Please design the middle body section of a small hobby servo. It holds motor and angle sensor and carries the gears. Datum: output axis X = Y = 0, Z from the servo's underside, mm.

- Envelope: Z 8 to 15.4, 11.74 x 23.11, centred at Y −5.685; locating features may enter the sections above and below.
- Motor: 10 across, 8 over flats facing ±Y, axis Y −11.8, front face Z 14.3, bush 4 x 0.6.
- Sensor: 9 cup, rim Z 14.3, 1.2 shaft, key 1.2 x 0.4 toward +X+Y.
- Gear pin: 1 mm, Y −6, foot Z 13.15; side load 20 N.
- First gear on the pin: radius 5.03, underside Z 15.2. Second, on the sensor's axis: underside Z 16.2.
- Screws, in two of these places: 1.2 mm, X ±4.67, Y 4.67 and −16.04.
- Lead: 3.3 x 1.1 ribbon in the cover's 3.5 notch. Its sill passes Y 4.82, Z 2.59, falling 40° toward +Y. Grip the lead.

Damp, warm air. 500,000 a year.

One moulding carries both gear axes and the motor's bush, so at their lower ends the gear centres depend on a single tool. Glass-filled PBT keeps them in damp air, where nylon would swell.

The motor leaves side walls of about 0.77 mm. Its pocket is drafted, with a close seat only in the top 2.8 mm. Six crush ribs grip the can there and four grip the sensor, each by 0.045 mm. The sensor's key wedges in a tapered keyway.

The pin presses into a blind socket 2.05 deep. The first gear runs in a well on a raised pad, over 0.75 mm of deck. A boss lifts the second gear and guides the shaft; the well cuts its wall to 0.2 mm on one side, a weak spot.

Short lips locate the sections above and below. A tongue reaches down into the cover's notch, and its rounded jaw stands 0.85 mm off the sill, so it squeezes the 1.1 mm cores.

The part in FreeCAD (millimetres):

```python
"""Middle case."""

from math import acos, asin, cos, pi, radians, sin, tan

import FreeCAD as App
import Part
from FreeCAD import Vector

BODY_L = 23.11
BODY_W = 11.74
LOWER_SEAM = 8
UPPER_SEAM = 15.4
LEAD_END = BODY_W / 2
MOTOR_END = LEAD_END - BODY_L
MID_Y = (LEAD_END + MOTOR_END) / 2
CORNER_R = 0.4
EDGE_R = 0.2
SEAM_CHAMFER = 0.1
INSIDE_R = 0.25
DRAFT = 0.6
ENTRY_DRAFT = 5  # on the lips
WALL = 0.9
LEAD_IN = 0.2
PLAY = 0.06  # a side, between parts that locate each other
BORE_PLAY = 0.04  # of running fits, on the diameter
SLIP = 0.03  # on the diameter round the motor's bush, but a side in the seats of motor and sensor
PIN_GRIP = 0.01
SEAT_H = 2.8
RIB_R = 0.3
RIB_GRIP = 0.045  # a side
RIB_ENTRY = 0.8
MOTOR_RIB_X = 2
WHEEL_GAP = 0.15  # between the first wheel and the wall of its well
WELL_Z = UPPER_SEAM - 0.35  # floor of the deck's well for the first wheel
DECK_T = 0.75  # under the well
CEILING_Z = WELL_Z - DECK_T
THRUST_D = 2.6  # of the pad under gear 1 and the boss under gear 2
DECK_LIP = (0.6, 0.6)  # thick and high
GATE_BOSS_D, GATE_BOSS_Y = 1.4, -15.3
DECK_LIP_GAP = 6.4  # where the first wheel passes
LIP_T = 0.4
LIP_H = 0.5
END_LIP_L = 5.6
SIDE_LIP = (-7, 2.8)  # from and to along Y
PIN_RIB_W = 2.6
CHAMFER_L = 5
CHAMFER_H = 3.6
MOTOR_END_SEAT = 1.4
WINDOW_W = 3.5
WINDOW_NIP = 0.85  # on cores of 1.1
WINDOW_SLANT = 40
WINDOW_WAY = Vector(0, cos(radians(WINDOW_SLANT)), -sin(radians(WINDOW_SLANT)))
WINDOW_ACROSS = WINDOW_WAY.cross(Vector(1, 0, 0))
JAW_BACK = 0.5  # from the end wall to where the jaw meets the chamfer
JAW = Vector(0, LEAD_END - JAW_BACK, CHAMFER_H * (1 - JAW_BACK / CHAMFER_L))
NOTCH_DRAFT = 3  # of the flanks of the cover's notch, which the tongue follows
TONGUE_T = 1.15
WINGS_W, WINGS_Z = 4.7, 4.7  # they hold the tongue behind the cover's wall
SCREW_INSET = 1.2
SCREW_HOLE = 1.35
POST_R = 1.3
SCREW_X = BODY_W / 2 - SCREW_INSET
SCREW_SEATS = [  # counterclockwise
    (SCREW_X, LEAD_END - SCREW_INSET),
    (-SCREW_X, LEAD_END - SCREW_INSET),
    (-SCREW_X, MOTOR_END + SCREW_INSET),
    (SCREW_X, MOTOR_END + SCREW_INSET),
]
MESHES = ((0.2, 9, 49), (0.25, 9, 39), (0.4, 7, 23), (0.4, 7, 23))
WHEEL_FACES = (0.7, 1.2, 1.4, 3.6)
SHIFT = (0.7, 0.7, 0.35, 0.35)  # in modules, plus on pinions and minus on wheels
WHEEL_ADDENDUM = (1.35, 1.35, 1, 1)  # in modules
TIER_GAP = 0.3  # between one wheel and the next above
THRUST_PAD_H = 0.15
PIN_D = 1
PIN_Z = 13.15
PIN_Y = -MESHES[3][0] * sum(MESHES[3][1:]) / 2
MOTOR_Y = PIN_Y - MESHES[0][0] * sum(MESHES[0][1:]) / 2
WHEEL_Z = [WELL_Z + THRUST_PAD_H + TIER_GAP * k + sum(WHEEL_FACES[:k]) for k in range(4)]
WHEEL_R = [module * (teeth / 2 + WHEEL_ADDENDUM[k] - SHIFT[k]) for k, (module, _, teeth) in enumerate(MESHES)]
MOTOR_D = 10
MOTOR_FLATS = 8
MOTOR_BUSH = (4, 0.6)
POT_D = 9
POT_KEY = (1.2, 0.4)  # wide, standing out
POT_KEY_TURN = -45  # toward a corner of the case
KEYWAY_DRAFT = 1.5  # the key wedges in it
POT_SHAFT = 1.2


def polar(radius, angle):
    return radius * cos(angle), radius * sin(angle)


def arc(x, y, radius, start, end):
    """An arc round x, y that runs from one angle to the other."""
    points = [Vector(x, y, 0) + Vector(*polar(radius, angle), 0) for angle in (start, (start + end) / 2, end)]
    return Part.Arc(*points).toShape()


def outline(arcs):
    """A closed wire along the arcs, with lines across the gaps between them."""
    edges = []
    for k, edge in enumerate(arcs):
        edges.append(edge)
        end = edge.valueAt(edge.LastParameter)
        following = arcs[(k + 1) % len(arcs)]
        start = following.valueAt(following.FirstParameter)
        if end.distanceToPoint(start) > 1e-6:
            edges.append(Part.makeLine(end, start))
    return Part.Wire(edges)


def rectangle(x, y, width, length):
    corners = [(-1, -1), (1, -1), (1, 1), (-1, 1), (-1, -1)]
    return Part.makePolygon([Vector(x + i * width / 2, y + j * length / 2, 0) for i, j in corners])


def rounded_rectangle(x, y, width, length, radius):
    corners = [(1, 1), (-1, 1), (-1, -1), (1, -1)]
    return outline([
        arc(x + i * (width / 2 - radius), y + j * (length / 2 - radius), radius, k * pi / 2, (k + 1) * pi / 2)
        for k, (i, j) in enumerate(corners)
    ])


def level(wire, z):
    return wire.translated(Vector(0, 0, z))


def drafted(plan, start, end, angle=DRAFT):
    """The plan, a function of its inset, extruded from the height start to the height end, narrowing on the way."""
    inset = abs(end - start) * tan(radians(angle))
    return Part.makeLoft([level(plan(0), start), level(plan(inset), end)], True, True)


def case_plan(inset=0):
    return rounded_rectangle(0, MID_Y, BODY_W - 2 * inset, BODY_L - 2 * inset, CORNER_R - inset)


def room_plan(play=0, inset=0):
    """Inside of the walls, less the four screw posts, with every corner rounded."""
    post = POST_R + play
    turn = asin((CORNER_R + WALL + play - SCREW_INSET) / (post + CORNER_R))
    arcs = []
    for k, (x, y) in enumerate(SCREW_SEATS):
        quarter = k * pi / 2
        first, last = quarter + 3 * pi / 2 - turn, quarter + pi + turn
        x1, y1 = polar(post + CORNER_R, first)
        x2, y2 = polar(post + CORNER_R, last)
        arcs += [
            arc(x + x1, y + y1, CORNER_R - inset, quarter, first - pi),
            arc(x, y, post + inset, first, last),
            arc(x + x2, y + y2, CORNER_R - inset, last - pi, quarter + pi / 2),
        ]
    return outline(arcs)


def notch_slab(width, inner, outer, bottom):
    """A slab that hangs from the lower seam between two Y, drafted like the walls; its flanks close in to the width at the sill."""
    spread = (LOWER_SEAM - JAW.z + WINDOW_NIP) * tan(radians(NOTCH_DRAFT))
    height = LOWER_SEAM - bottom
    y = (inner + outer) / 2
    wide, thick = width + 2 * spread, outer - inner
    seam = rectangle(0, y, wide, thick)
    end = rectangle(0, y, wide - 2 * height * tan(radians(NOTCH_DRAFT)), thick - 2 * height * tan(radians(DRAFT)))
    return Part.makeLoft([level(seam, LOWER_SEAM), level(end, bottom)], True, True)


def crush_rib(x, y, bottom=CEILING_Z - SEAT_H, top=CEILING_Z, entry=RIB_ENTRY):
    """A round rib along a seat, with a tapered entry at its lower end."""
    cone = Part.makeCone(RIB_R / 2, RIB_R, entry, Vector(x, y, bottom))
    return cone.fuse(Part.makeCylinder(RIB_R, top - bottom - entry, Vector(x, y, bottom + entry)))


def motor_plan(grow=0, y=0):
    radius = MOTOR_D / 2 + grow
    corner = asin((MOTOR_FLATS / 2 + grow) / radius)
    return outline([arc(0, y, radius, -corner, corner), arc(0, y, radius, pi - corner, pi + corner)])


def pot_plan(slack, inset=0):
    """The potentiometer's pocket, which reaches to the wall round the motor."""
    half = POT_D / 2 + slack
    radius = MOTOR_D / 2 + slack + WALL
    corner = asin((MOTOR_FLATS / 2 + slack + WALL + inset) / (radius + inset))
    x = half - CORNER_R
    turn = acos(x / (radius + CORNER_R))
    y = MOTOR_Y + (radius + CORNER_R) * sin(turn)
    return outline([
        arc(0, 0, half - inset, 0, pi),
        arc(-x, y, CORNER_R - inset, pi, 2 * pi - turn),
        arc(0, MOTOR_Y, radius + inset, pi - turn, pi - corner),
        arc(0, MOTOR_Y, radius + inset, corner, turn),
        arc(x, y, CORNER_R - inset, pi + turn, 2 * pi),
    ])


def lead_in(x, y, z, diameter, opens, size=LEAD_IN):
    """The cone that chamfers a hole's mouth at height z; opens is 1 for a mouth that faces up, -1 for down."""
    return Part.makeCone(diameter / 2 + size, diameter / 2, size, Vector(x, y, z), Vector(0, 0, -opens))


def screw_way(x, y, wide, narrow):
    """A clearance hole from a drafted core pin, between the heights of its wide and its narrow end."""
    length = narrow - wide
    return Part.makeCone(SCREW_HOLE / 2 + length * tan(radians(DRAFT)), SCREW_HOLE / 2, length, Vector(x, y, wide))


def ceiling_edges(shape):
    return [e for e in shape.Edges if e.BoundBox.ZMin > CEILING_Z - 0.01]


seat_z = CEILING_Z - SEAT_H
slack = PLAY + (seat_z - LOWER_SEAM) * tan(radians(DRAFT))
divider_y = MOTOR_Y + MOTOR_FLATS / 2 + slack + WALL

# Body, with its upper edge chamfered
chamfer_z = UPPER_SEAM - SEAM_CHAMFER
case = Part.makeLoft([
    level(case_plan(), LOWER_SEAM),
    level(case_plan((chamfer_z - LOWER_SEAM) * tan(radians(DRAFT))), chamfer_z),
    level(case_plan((UPPER_SEAM - LOWER_SEAM) * tan(radians(DRAFT)) + SEAM_CHAMFER), UPPER_SEAM),
], True, True)

# Gear deck, with the lips that locate the top case and a boss for the gate
lip_top = UPPER_SEAM + DECK_LIP[1]
lips = drafted(lambda inset: room_plan(PLAY, inset), UPPER_SEAM, lip_top, ENTRY_DRAFT)
lips = lips.cut(drafted(lambda inset: room_plan(PLAY + DECK_LIP[0], -inset), UPPER_SEAM, lip_top, ENTRY_DRAFT))
lips = lips.cut(drafted(lambda inset: rectangle(0, PIN_Y, BODY_W, DECK_LIP_GAP + 2 * inset), UPPER_SEAM, lip_top, ENTRY_DRAFT))
case = case.fuse(lips)
case = case.fuse(Part.makeCylinder(GATE_BOSS_D / 2, DECK_LIP[1], Vector(0, GATE_BOSS_Y, UPPER_SEAM)))

# The boss under gear 2 guides the sensor's shaft; gear 1 runs in a well, on a pad
case = case.fuse(Part.makeCylinder(THRUST_D / 2, WHEEL_Z[1] - UPPER_SEAM, Vector(0, 0, UPPER_SEAM)))
case = case.cut(Part.makeCylinder(WHEEL_R[0] + WHEEL_GAP, WHEEL_Z[1] - WELL_Z, Vector(0, PIN_Y, WELL_Z)))
case = case.fuse(Part.makeCylinder(THRUST_D / 2, THRUST_PAD_H, Vector(0, PIN_Y, WELL_Z)))
case = case.removeSplitter()

# Motor pocket; the front bush sets the first mesh
case = case.cut(drafted(lambda inset: motor_plan(slack - inset, MOTOR_Y), LOWER_SEAM, seat_z))
seat = Part.Face(level(motor_plan(SLIP, MOTOR_Y), seat_z)).extrude(Vector(0, 0, SEAT_H))
case = case.cut(seat.makeChamfer(0.3, ceiling_edges(seat)))
case = case.cut(Part.makeCylinder((MOTOR_BUSH[0] + SLIP) / 2, WHEEL_Z[1] - seat_z, Vector(0, MOTOR_Y, seat_z)))
case = case.cut(lead_in(0, MOTOR_Y, CEILING_Z, MOTOR_BUSH[0] + SLIP, -1, LEAD_IN / 2))

# Potentiometer pocket with its keyway, cored out beside the pin's rib
case = case.cut(drafted(lambda inset: pot_plan(slack, inset), LOWER_SEAM, seat_z))
core_l = -divider_y - POT_D / 4
for side in (-1, 1):
    core = rounded_rectangle(side * (POT_D + PIN_RIB_W) / 4, divider_y + slack + core_l / 2, (POT_D - PIN_RIB_W) / 2, core_l, CORNER_R)
    coring = Part.Face(level(core, seat_z)).extrude(Vector(0, 0, SEAT_H))
    case = case.cut(coring.makeFillet(INSIDE_R, ceiling_edges(coring)))
seat = Part.makeCylinder(POT_D / 2 + SLIP, SEAT_H, Vector(0, 0, seat_z))
case = case.cut(seat.makeChamfer(LEAD_IN / 2, ceiling_edges(seat)))
taper = (CEILING_Z - LOWER_SEAM) * tan(radians(KEYWAY_DRAFT))
key_w = POT_KEY[0] + 2 * (taper - RIB_GRIP)
key_l = POT_D / 2 + POT_KEY[1] + PLAY + taper
keyway = drafted(lambda inset: rectangle(0, key_l / 2, key_w - 2 * inset, key_l - 2 * inset), LOWER_SEAM, CEILING_Z, KEYWAY_DRAFT)
case = case.cut(keyway.rotated(Vector(0, 0, 0), Vector(0, 0, 1), POT_KEY_TURN))
case = case.cut(Part.makeCylinder((POT_SHAFT + BORE_PLAY) / 2, WHEEL_Z[1] - seat_z, Vector(0, 0, seat_z)))
case = case.cut(lead_in(0, 0, CEILING_Z, POT_SHAFT + BORE_PLAY, -1))

# Crush ribs: six on the motor, four on the potentiometer
behind = RIB_R - RIB_GRIP
ribs = []
for side in (-1, 1):
    ribs.append(crush_rib(side * (MOTOR_D / 2 + behind), MOTOR_Y))
    ribs += [crush_rib(x, MOTOR_Y + side * (MOTOR_FLATS / 2 + behind)) for x in (-MOTOR_RIB_X, MOTOR_RIB_X)]
ribs += [crush_rib(*polar(POT_D / 2 + behind, k * pi / 2)) for k in range(4)]
for rib in ribs:
    case = case.fuse(rib)

# Pin socket, screw holes and lips
case = case.cut(Part.makeCylinder((PIN_D - PIN_GRIP) / 2, WHEEL_Z[0] - PIN_Z, Vector(0, PIN_Y, PIN_Z)))
case = case.cut(lead_in(0, PIN_Y, WHEEL_Z[0], PIN_D - PIN_GRIP, 1, LEAD_IN / 2))
for x, y in SCREW_SEATS:
    case = case.cut(screw_way(x, y, LOWER_SEAM, UPPER_SEAM))
side_x = BODY_W / 2 - WALL + LIP_T / 2
side_y, side_l = sum(SIDE_LIP) / 2, SIDE_LIP[1] - SIDE_LIP[0]
for x, y, width, length in (
    (0, MOTOR_END + WALL - LIP_T / 2, END_LIP_L, LIP_T),
    (side_x, side_y, LIP_T, side_l),
    (-side_x, side_y, LIP_T, side_l),
):
    case = case.fuse(drafted(lambda inset: rectangle(x, y, width - 2 * inset, length - 2 * inset), LOWER_SEAM, LOWER_SEAM - LIP_H, ENTRY_DRAFT))

# Tongue over the lead, flush with the cover, with a rounded jaw and two wings
tongue = notch_slab(WINDOW_W - 2 * PLAY, LEAD_END - TONGUE_T, LEAD_END, MOTOR_END_SEAT)
outside = JAW + Vector(0, CHAMFER_L, CHAMFER_H)
inside = JAW - WINDOW_WAY * CHAMFER_L
below = Part.Face(Part.makePolygon([JAW, outside, Vector(0, outside.y, 0), Vector(0, inside.y, 0), inside, JAW]))
tongue = tongue.cut(below.translated(Vector(-BODY_W / 2, 0, 0)).extrude(Vector(BODY_W, 0, 0)))
if tongue.ShapeType != "Solid":
    tongue = tongue.Solids[0]
jaw_edges = [
    e for e in tongue.Edges
    if abs(e.CenterOfMass.x) < 0.01 and abs((e.CenterOfMass - JAW).dot(WINDOW_ACROSS)) < 0.01
]
tongue = tongue.makeFillet(EDGE_R, jaw_edges)
wings = notch_slab(WINGS_W, LEAD_END - TONGUE_T, LEAD_END - WALL + LIP_T, WINGS_Z)
wings = wings.makeChamfer(LEAD_IN, [e for e in wings.Edges if e.BoundBox.ZMax < WINGS_Z + 0.01])
case = case.fuse(tongue.fuse(wings))

result = case.removeSplitter()
Part.show(result)
```
